- Roof over a laser scanner, at the highest point of a cleaning robot.
- Datum: the plane of four post shoulders, on the scanner's axis.
- Posts: 7 mm across, on a 60 mm square. Each ends in an M4 stud that rises 5.5 mm above the datum.
- Scanner: 56 mm square, its top 2 mm below the datum. It looks out all round between the posts, so nothing may hang below the datum.
- Seen from above by guests, so no fixings may show on top.
- People lean on it: 300 N downward.
- Hands, sleeves and cleaning cloths touch its edges, and it is wiped with disinfectant.
- 1,500 a year.

Hidden fixings mean blind threads from below, and those set the thickness. Each stud rises 5.5 mm. The thread is 6.6 mm deep and its drilling 8 mm, so a 10 mm plate leaves 2 mm of metal above. The lean of 300 N then hardly matters: over a 60 mm span it gives 300 x 60 / 4 = 4,500 Nmm, or about 3.4 MPa.

The plate is 80 mm square with corners of radius 18. Its lower edge has a chamfer of 2.5 mm, and its upper edge one of 1 mm, so sleeves and cloths meet no sharp corner. The larger chamfer still leaves each post's shoulder wholly on flat metal, with 0.7 mm to spare.

Aluminium plate is milled in two set-ups, the underside with its threads first. At this volume a casting tool would gain little on so plain a shape. Clear anodising stands up to wiping with a neutral disinfectant.

The part in CadQuery (millimetres):

```python
"""Turret cap."""

import cadquery as cq

TURRET_PITCH = 60
TURRET_CAP, TURRET_CAP_R, TURRET_CAP_T, CAP_CHAMFERS = 80, 18, 10, (2.5, 1)
BLIND_M4 = (6.6, 8)

cap = (
    cq.Workplane("XY")
    .rect(TURRET_CAP, TURRET_CAP)
    .extrude(TURRET_CAP_T)
    .edges("|Z")
    .fillet(TURRET_CAP_R)
)
for end, size in zip(("<Z", ">Z"), CAP_CHAMFERS):
    cap = cap.faces(end).edges().chamfer(size)

for d, depth in zip((4, 3.3), BLIND_M4):
    cap = cap.cut(
        cq.Workplane("XY")
        .rarray(TURRET_PITCH, TURRET_PITCH, 2, 2)
        .circle(d / 2)
        .extrude(depth)
    )

result = cap
```
